This part carries one corner of a robot's lifting deck, and we need 1,200 a year. Its datum is the deck's underside. With the deck down, a nut's flat flange supports it 97 mm below; the nut's 25 mm body reaches 22 mm higher, and a 20 mm screw rises inside almost to the deck. The part slides in a lined bush, 32 mm bore and 25 long, whose top is then 11 mm below the datum; a guide's rim 10 mm below must end the descent. The deck rises 60 mm. At the top, a 25 mm collar on the screw's end, its lower face then 71 mm below the datum, must stop it against 1,900 N. Loads are 1,500 N down and 225 N sideways.

The screw has to disappear into the post, so I turn the post from solid 60 mm C45 bar, drilled through at 22, with a stem 31.75 outside and 27 inside. Stock hollow bar won't do: where it is wide enough for the flange, its bore is 32 or more. Raised, its end is still just below the bush. The side force then acts about 84 mm above the bush's middle and bends the tube to 13 MPa; the vertical load adds 7 MPa.

Boring from each end leaves a ring 3 mm thick with a 22 mm hole. The screw passes through it, but the collar doesn't, so the ring is the upper stop. It shears at 1,900 / (π x 27 x 3) = 7.5 MPa.

A flange 58 across and 10 thick fills the space down to the guide's rim and is the lower stop. Four M5 threads at 27 x 38 take the deck's screws. The stem is ground and hard-chromed for the bush, with about 0.25 mm of play left, so that posts which lean a little on the deck don't jam.

The part in OpenSCAD (millimetres):

```openscad
// Lift post. z = 0 is the face under the deck.

$fn = 96;
eps = 0.01;

SIDES = [1, -1];  // left, right

STROKE = 60;
PULLEY_Z = 177;
PULLEY_W = 22;
SCREW_Z = PULLEY_Z + PULLEY_W;  // the lead screw's shoulder
SCREW_L = 95;
NUT_Z = SCREW_Z + 5;
NUT_LIP = 4;
COLLAR_SLOT = 2.8;
TONGUE_H = 3;
SCREW_TOP = SCREW_Z + SCREW_L + TONGUE_H;
DECK_Z = 305;
CLUSTER = [27, 38];
POST_D = 32;
POST_BORE = 27;
POST_PLAY = 0.25;  // the play takes up the posts' lean on the welded deck
POST_FLANGE_D = 58;
POST_FLANGE_T = 10;
POST_L = DECK_Z - NUT_Z - NUT_LIP;
POST_RING_BORE = 22;  // a ring in the post meets the stop collar
POST_RING_T = 3;
POST_RING_DEPTH = DECK_Z - (SCREW_TOP - COLLAR_SLOT - STROKE);

r = (POST_D - POST_PLAY) / 2;
bore = POST_BORE / 2;
ring_r = POST_RING_BORE / 2;
under = -POST_RING_DEPTH - POST_RING_T;

module grid(size) {
    for (i = SIDES, j = SIDES)
        translate([i * size[0] / 2, j * size[1] / 2, 0])
            children();
}

// A round cutter that opens the faces at low and high.
module bore_hole(d, low, high) {
    translate([0, 0, low - eps])
        cylinder(d = d, h = high - low + 2 * eps);
}

difference() {
    // The half section (radius, z) of the turned post.
    rotate_extrude()
        polygon([
            [bore, 0],
            [POST_FLANGE_D / 2, 0],
            [POST_FLANGE_D / 2, -POST_FLANGE_T],
            [r, -POST_FLANGE_T],
            [r, 0.5 - POST_L],
            [r - 0.5, -POST_L],
            [bore, -POST_L],
            [bore, under],
            [ring_r, under],
            [ring_r, -POST_RING_DEPTH],
            [bore, -POST_RING_DEPTH]
        ]);

    grid(CLUSTER)
        bore_hole(5, -POST_FLANGE_T, 0);
}
```
